Please design the replaceable gripping face for the moving jaw of a drill vise. It presses flat or round work against a grooved plate that is 125 mm wide and 22 mm high, and the two must meet squarely when the vise is shut.

Take the line through the two fixing holes as datum. The holes are tapped M6 in an iron wall 12 mm thick, 50 mm apart about the centre. The opposing plate reaches 11 mm above and 11 mm below this line. The iron behind ends 9 mm above it, and the ways lie 17 mm below it. The screws are M6x16 countersunk, with heads 13.44 mm across; they must not touch the work.

The clamping force is up to 9.6 kN, sometimes on the top edge alone. Chips get between face and work. Yearly need: 6,000.

The face only has to be flat, hard and cheap to change, so it is a plain piece of C45 flat bar: milled, drilled, hardened, ground and blackened. Grooves are left to the opposing plate.

Its 125 x 22 mm outline matches that plate, with the holes on the middle line. The thickness follows from the screws. A 14 mm countersink over a 6.6 mm hole is 3.7 mm deep, so 6 mm of plate leaves 2.3 mm beneath it. The heads then sit 0.28 mm below the face, clear of the work, and the screws reach 10.3 mm into the 12 mm wall. Above and below each countersink 4 mm of steel remains, which keeps the holes away from the edges during hardening.

The thrust goes straight through the plate into the iron. Only the top 2 mm stands above its support.

CAD program (CadQuery, mm):

```python
"""Moving plate."""

import cadquery as cq

JAW_W = 125
PLATE_H = 22
MOVING_T = 6
PLATE_SCREW_PITCH = 50
M6_CLEAR = 6.6
SINK_D = 14

result = (
    cq.Workplane("XY")
    .box(JAW_W, PLATE_H, MOVING_T, centered=(True, True, False))
    .faces(">Z")
    .workplane()
    .pushPoints([(-PLATE_SCREW_PITCH / 2, 0), (PLATE_SCREW_PITCH / 2, 0)])
    .cskHole(M6_CLEAR, SINK_D, 90)
)
```
